A drone lands on two thin tubes, and each end of each tube needs a soft cover that touches the ground first.

- The tube is 8 mm in diameter, smooth and straight.
- Along it, 96 mm is free between a clamp's end face and the mouth of an end cap.
- The clamp reaches 6.4 mm from the tube's axis and must be kept off hard ground.
- A level landing puts about 11 N on each cover.
- It is pushed on by hand from the tube's end, must stay put without adhesive and can be replaced when worn.
- Grass, grit and damp are normal.
- Four per craft, 4,000 a year, at very low cost.

Soft, light and cheap points to foam, and extruded foam tube needs little more than sawing to length. At 96 mm the sleeve fills the space between clamp and cap, so neither lets it creep along.

The bore is 7 mm on an 8 mm tube. The foam stretches by a seventh and grips by itself, yet still goes on by hand.

The outside is 17 mm across, so the surface stands 8.5 mm from the tube's axis. That is 2.1 mm more than the clamp, and it puts about 4.5 mm of foam under the tube to take the landing. How far the foam sinks under 11 N is to be tested.

Four grooves, 4 mm wide and 20 mm apart, are turned down to 14 mm diameter, evenly about the sleeve's middle.

The model, in CadQuery:

```python
"""Sleeve."""

import cadquery as cq

SLEEVE_D, SLEEVE_LENGTH = 17, 96
SLEEVE_BORE = 7  # stretched over the skid
GROOVE_D, GROOVE_W, GROOVE_PITCH, GROOVES = 14, 4, 20, 4

grooves = (
    cq.Workplane("XZ", origin=(SLEEVE_D / 2, 0, SLEEVE_LENGTH / 2))
    .rarray(1, GROOVE_PITCH, 1, GROOVES)
    .rect(SLEEVE_D - GROOVE_D, GROOVE_W)
    .revolve(360, (-SLEEVE_D / 2, 0, 0), (-SLEEVE_D / 2, 1, 0))
)

sleeve = (
    cq.Workplane("XY")
    .circle(SLEEVE_D / 2)
    .circle(SLEEVE_BORE / 2)
    .extrude(SLEEVE_LENGTH)
    .cut(grooves)
)

result = sleeve
```
